Two upright posts carry a rail on which a carriage starts and stops. This part joins the posts partway up, so that they resist the push together.

Requirements:
- The posts are 80 mm square, in line, with a clear gap of 200 mm between their facing sides.
- The part's centre is 1,243 mm above the floor, on the posts' centre line.
- The carriage pushes along the line of the posts with up to 1,000 N, about 1.4 m above their feet. Allow 5 kN of vertical shear across the gap.
- A terminal box hangs 8 mm off the posts' outer faces and covers the gap, so nothing may stand out that far.
- Dusty hall, no water.
- Yearly need: 40.

The push of 1,000 N at 1.4 m makes 1,400 N m. Over posts 280 mm apart at their centres this is the 5 kN of shear. The tie bends in an S across the gap, with 5,000 N × 0.1 m = 500 N m at each end.

I use the posts' own section, 80 × 80 × 4 tube in S235. With a modulus of 27,800 mm³ the stress is 18 MPa, so stiffness comes with plenty to spare. The equal width also keeps its sides flush with the posts, clear of the terminal box, and no second tube size has to be stocked.

The piece is sawn square to 200 mm and welded between the posts. It needs no holes.

The part in CadQuery (millimetres):

```python
"""Post tie."""

import cadquery as cq

MAIN_TUBE = (80, 80, 4)
TUBE = MAIN_TUBE[0]
POST_Y = (40, 320)


def tube(width, height, wall, length):
    """Cold-formed hollow section, EN 10219."""
    outer = (
        cq.Workplane("ZX")
        .rect(height, width)
        .extrude(length / 2, both=True)
        .edges("|Y")
        .fillet(2 * wall)
    )
    inner = (
        cq.Workplane("ZX")
        .rect(height - 2 * wall, width - 2 * wall)
        .extrude(length / 2, both=True)
        .edges("|Y")
        .fillet(wall)
    )
    return outer.cut(inner)


def make_post_tie():
    return tube(*MAIN_TUBE, POST_Y[1] - POST_Y[0] - TUBE)


result = make_post_tie()
```
